Carts towed by our tug are kept in line by rollers on the tug's deck that run against the cart's steel rails. Design the roller body. Eight per vehicle, so 1,600 a year.

Heights are from the deck. The roller's axis is 24 mm from the rail's face when the cart is centred, and we want about 2 mm of play there. The rail's lower edge is 5 mm up, and the rail continues well above the roller. A sealed 6200 bearing (10 × 30 × 9) sits on a fixed 16 mm post, from 10 to 19 mm up; the body must turn with its outer ring and must not creep off. Above the bearing a fixed 16 mm boss continues upward to a cover whose underside is at 24.

In bends the rail pushes with 200 N. It is painted and must not be scraped. No lubrication.

Acetal runs dry against painted steel without scraping it, and turns cleanly from bar. At 1,600 a year that needs no mould.

With the axis 24 mm from the rail, a diameter of 44 mm leaves the 2 mm of play. The body is 21 mm high and runs from 2 to 23 mm above the deck, 1 mm under the cover. Both outer edges are chamfered by 1.5 mm, so they neither dig into the rail nor chip.

The bearing is pressed in from below, past a small lead-in chamfer. Its bore is 29.92 mm, 0.08 mm under the bearing, so the acetal grips the ring without glue. The bore is 17 mm deep and ends at a shoulder, which rests on top of the outer ring and carries the roller's weight. The opening above is 25 mm, well clear of the fixed 16 mm boss. About 7 mm of wall remains round the bearing to take the 200 N.

CAD program (FreeCAD, mm):

```python
"""Guide roller; z = 0 is its lower face, 2 mm above the deck."""

import FreeCAD as App
import Part
from FreeCAD import Vector

LEAD = 0.5
ROLLER_D = 44
ROLLER_H = 21
ROLLER_EDGE = 1.5
ROLLER_LIFT = 2
ROLLER_BEARING = (10, 30, 9)
POST_H = 10
ROLLER_LIP_D = 25
ROLLER_BORE = ROLLER_BEARING[1] - 0.08  # the acetal grips the bearing
ROLLER_SEAT = POST_H + ROLLER_BEARING[2] - ROLLER_LIFT

roller = Part.makeCylinder(ROLLER_D / 2, ROLLER_H)
rims = [e for e in roller.Edges if isinstance(e.Curve, Part.Circle)]
roller = roller.makeChamfer(ROLLER_EDGE, rims)
roller = roller.cut(Part.makeCylinder(ROLLER_BORE / 2, ROLLER_SEAT))
roller = roller.cut(Part.makeCylinder(ROLLER_LIP_D / 2, ROLLER_H))
# 90 degree countersink
roller = roller.cut(Part.makeCone(ROLLER_BORE / 2 + LEAD, ROLLER_BORE / 2, LEAD))

result = roller.removeSplitter()
Part.show(result)
```
